Please design the shaft of a direct-drive propeller motor.

Datum is the top face of the motor's bell; depths go down from it. The shaft is pressed into the bell's bore, 11.97 mm in diameter and 15 mm long. Below follow an upper bearing ring from 15 to 23 mm, a spacer to 35 mm and a lower ring to 43 mm. Both rings have a 12 mm bore. The bell, rings and spacer must be clamped together from below, and nothing that turns may reach deeper than 49 mm.

On the bell lies the propeller's hub plate, 5 mm thick, with a 16.2 mm centring hole. It is driven by the bell directly, so the shaft carries no torque. The propeller pulls upward with up to 270 N at 3,600 rpm.

The motor is open to spray and rain. We use 8,000 shafts a year.

With the torque going from bell to hub, the shaft has three jobs: centre the propeller, carry the bearings and hold the rotor down.

A head 16 mm across and 3 mm high sits on the bell. It centres the hub plate with 0.2 mm of play and stays below the plate's 5 mm. Because the head bears on the bell, thrust can't push the bell up off the shaft.

The journal is ground to 12.01 mm. That gives 0.04 mm of interference in the bell and a light one in the bearing rings. It ends 42 mm down, 1 mm short of the lower ring's face, so a screw and washer pull on the ring and not on the shaft's end. The end is tapped M5, 11 mm deep. Thrust puts 270 / 14.2 = 19 MPa in that screw.

A grinding wheel can't cut a sharp corner between journal and head, and the radius it leaves would hold the head off the bell. So the journal has a relief groove right under the head, 2 mm wide and 0.3 mm deep. The press fit keeps 13 of the bore's 15 mm.

I turn it from 303 stainless bar, which cuts freely and needs no coating that would upset the fits. A chamfer at the lower end leads it into the bores.

CAD program (build123d, mm):

```python
"""Motor shaft, head up. The datum, the bell's top face, lies at z = 49."""

import math
from collections import namedtuple
from build123d import *

CUT = Mode.SUBTRACT
X = Vector(1, 0, 0)
Z = Vector(0, 0, 1)
Bore = namedtuple("Bore", "at along d depth kind", defaults=["plain"])  # kinds: plain, reamed, tapped, blind (tapped)
PITCH = {3: 0.5, 4: 0.7, 5: 0.8, 6: 1, 8: 1.25}  # ISO 261


def tan(angle):
    return math.tan(math.radians(angle))


MOTOR_H = 49
SHAFT_D = 12
PILOT_D = 16
BEARING_Z = (6, 26)
JOURNAL_D = SHAFT_D + 0.01
SHAFT_END = BEARING_Z[0] + 1
PILOT_H = 3
UNDERCUT_W, UNDERCUT_DEPTH = 2, 0.3  # the grinding wheel runs out here, so that the head seats on the bell


def outline(points):
    """A flat face through corners (x, y) or (x, y, radius)."""
    face = Face(Wire.make_polygon([p[:2] for p in points]))
    for x, y, radius in (p for p in points if len(p) == 3):
        face = face.fillet_2d(radius, [face.vertices().sort_by_distance((x, y, 0))[0]])
    return face if face.normal_at().Z > 0 else -face


def rod(d, z0, z1, at=(0, 0), draft=0, on=Plane.XY):
    """A round of diameter d at z0, narrowing by the draft toward z1."""
    foot, length = Plane((*at, z0), x_dir=X, z_dir=Z * (z1 - z0)), abs(z1 - z0)
    solid = Solid.make_cone(d / 2, d / 2 - length * tan(draft), length, foot) if draft else Solid.make_cylinder(d / 2, length, foot)
    return solid.moved(on.location if isinstance(on, Plane) else on)


def spun(profile):
    """A profile of (radius, height) revolved about z."""
    return Solid.revolve(Plane.XZ * outline(profile), 360, Axis.Z)


def bores(holes):
    """What drills, reamers and taps take away."""
    tools = []
    for hole in holes:
        mouth = Plane(hole.at, z_dir=hole.along)
        if hole.kind == "blind":
            core, end = (hole.d - PITCH[hole.d]) / 2, hole.depth + 3 * PITCH[hole.d]
            tools.append(mouth * spun([(0, 0), (hole.d / 2, 0), (hole.d / 2, hole.depth), (core, hole.depth), (core, end), (0, end + 0.6 * core)]))
        else:
            tools.append(rod(hole.d, -0.3, hole.depth + 0.3, on=mouth))
    return tools


SHAFT_PROFILE = [(SHAFT_D / 2 - 0.5, SHAFT_END), (JOURNAL_D / 2, SHAFT_END + 1), (JOURNAL_D / 2, MOTOR_H - UNDERCUT_W), (JOURNAL_D / 2 - UNDERCUT_DEPTH, MOTOR_H - UNDERCUT_W),
                 (JOURNAL_D / 2 - UNDERCUT_DEPTH, MOTOR_H), (PILOT_D / 2, MOTOR_H), (PILOT_D / 2, MOTOR_H + PILOT_H)]
SHAFT_HOLE = Bore((0, 0, SHAFT_END), Z, 5, 11, "blind")

with BuildPart() as shaft:
    with BuildSketch(Plane.XZ):
        Polygon((0, SHAFT_END), *SHAFT_PROFILE, (0, MOTOR_H + PILOT_H), align=None)
    revolve(axis=Axis.Z)
    add(bores([SHAFT_HOLE]), mode=CUT)

result = shaft.part
```
